Inside a robot's wrist a bevel pair turns the drive through 90° into a reducer. Design the driven gear. Distances are from the point where the two shafts' axes meet.

- Mate: 20 straight teeth, module 4, ratio 1:1.
- Shaft: 35.03 mm thick, from 65 mm back to a shoulder at 100.5, with a 10 × 6 × 25 key sunk 3.7 mm, which lies from 70.5 to 95.5 mm.
- The tooth contact is set at assembly by a ring between gear and shoulder, nominally 0.5 mm.
- Round the gear there is a 94 mm bore. Further back it passes a 76 mm hole, and its last few millimetres enter a 62 mm recess.
- Torque up to 98 N m, both ways; up to 1,770 rpm, in grease.
- 400 a year.

Ratio and module fix a pitch diameter of 80 mm; what remains is the face width, the hub and the steel. With an 11 mm face the tooth force at mid-face is 98 / 0.036 = 2.7 kN, and the root sees about 200 MPa. Case-hardened 16MnCr5 bears that in both directions and gives the flanks a hard skin. The blank is turned, and the straight gaps are then milled, so no bevel-gear machine is needed.

The tips reach 85.7 mm and clear the 94 mm bore by 4 mm. The hub is 60 mm thick, which passes the hole and enters the recess. It runs back to 100 mm, where it meets the setting ring.

The bore is 35 mm, 0.03 tight on the shaft, so the gear can't rock on its key. Over the keyway 9.6 mm of hub remain. The keyway's corners lie 20.9 mm from the axis and the bore's wall only 17.5, so against solid metal a slotting tool couldn't run out. The keyway therefore ends at 67 mm in a groove of 42 mm diameter, which is turned in the bore from 64 to 67 mm before the keyway is slotted; it leaves 9 mm of hub. Ahead of the shaft the bore narrows to 30 mm, which leaves more metal under the teeth.

CAD program (FreeCAD, mm):

```python
"""Large mitre."""

import math
import FreeCAD as App
import Part
from FreeCAD import Vector

Z = Vector(0, 0, 1)
LEAD = 0.8  # lead-in chamfers


def cos(angle):
    return math.cos(math.radians(angle))


def sin(angle):
    return math.sin(math.radians(angle))


KEY_WIDTH, KEY_HEIGHT, KEY_SUNK = 10, 6, 3.7
KEY_ROOM = 0.6  # over the key's back, and the radius in the keyway's corners
MODULE, TEETH, FACE = 4, 20, 11
MITRE_DEDENDUM, MITRE_BACKLASH = 1.4, 0.05
CHIP_ROOM = 3


def flank(module, teeth, radius, backlash):
    """Half the angle that a tooth of 20 degrees' pressure angle fills at a radius."""
    pitch = module * teeth / 2

    def involute(r):
        a = math.acos(min(1, pitch * cos(20) / r))
        return math.tan(a) - a

    return math.degrees((math.pi * module / 2 - backlash) / (2 * pitch) + involute(pitch) - involute(radius))


def mitre_gap(module, gear_teeth, backlash=MITRE_BACKLASH):
    """One flank of a tooth gap on the back cone, from root to above the tip: (radius, sideways, distance from the apex)."""
    pitch, teeth = module * gear_teeth / 2, gear_teeth / cos(45)
    back, points = pitch / cos(45), []
    for rise in (-MITRE_DEDENDUM, -0.7, -0.35, 0, 0.35, 0.7, 1.15):
        r = back + rise * module
        half = 180 / teeth - flank(module, teeth, r, backlash)
        height = r * cos(half) - back
        points.append((pitch + height * cos(45), r * sin(half), pitch - height * sin(45)))
    return points


def mitre_rim(module, teeth, face):
    """Front edge, tip and heel of a mitre gear's blank, as (radius, distance from the apex)."""
    pitch, rise = module * teeth / 2, module * cos(45)
    small = 1 - face * cos(45) / pitch
    return [(small * (pitch + rise), small * (pitch - rise)), (pitch + rise, pitch - rise), (pitch - 2 * rise, pitch + 2 * rise)]


def mitred(blank, module, teeth):
    """Cuts the gaps of a straight mitre gear whose apex is the origin; a tooth lies on +X."""
    half = mitre_gap(module, teeth)
    rim = [Vector(*p) for p in half + [(r, -s, z) for r, s, z in reversed(half)]]
    sections = [Part.makePolygon([p * size for p in rim + rim[:1]]) for size in (0.5, 1.03)]
    gap = Part.makeLoft(sections, True, True)
    return blank.cut([gap.rotated(Vector(), Z, (k + 0.5) * 360 / teeth) for k in range(teeth)])


def keyway(shaft, z0, z1):
    reach = shaft / 2 + KEY_HEIGHT - KEY_SUNK + KEY_ROOM
    slot = Part.makeBox(reach, KEY_WIDTH, z1 - z0, Vector(0, -KEY_WIDTH / 2, z0))
    corners = [e for e in slot.Edges if e.BoundBox.XMin > reach - 0.01 and e.BoundBox.ZLength > 1]
    return slot.makeFillet(KEY_ROOM, corners)


LARGE_RIM = mitre_rim(MODULE, TEETH, FACE)
LARGE_FRONT = LARGE_RIM[0][1]
LARGE_END = 100
LARGE_HUB = 60
LARGE_SHAFT = 30
LARGE_BORE = 35
LARGE_FLOOR = 64
LARGE_GROOVE = 42  # the keyway's slotting tool runs out in it, so it is wider than the keyway's corners

profile = LARGE_RIM + [
    (LARGE_HUB / 2, LARGE_RIM[2][1]),
    (LARGE_HUB / 2, LARGE_END - LEAD),
    (LARGE_HUB / 2 - LEAD, LARGE_END),
    (LARGE_BORE / 2 + LEAD, LARGE_END),
    (LARGE_BORE / 2, LARGE_END - LEAD),
    (LARGE_BORE / 2, LARGE_FLOOR + CHIP_ROOM),
    (LARGE_GROOVE / 2, LARGE_FLOOR + CHIP_ROOM),
    (LARGE_GROOVE / 2, LARGE_FLOOR),
    (LARGE_SHAFT / 2, LARGE_FLOOR),
    (LARGE_SHAFT / 2, LARGE_FRONT + LEAD),
    (LARGE_SHAFT / 2 + LEAD, LARGE_FRONT),
]
outline = Part.makePolygon([Vector(r, 0, z) for r, z in profile + profile[:1]])
gear = Part.Face(outline).revolve(Vector(), Z, 360)
gear = gear.rotated(Vector(), Z, 180 / TEETH)  # puts the seam in a tooth gap, so it splits no tip
gear = mitred(gear, MODULE, TEETH)
gear = gear.cut(keyway(LARGE_BORE, LARGE_FLOOR + CHIP_ROOM, LARGE_END))

result = gear
Part.show(result)
```
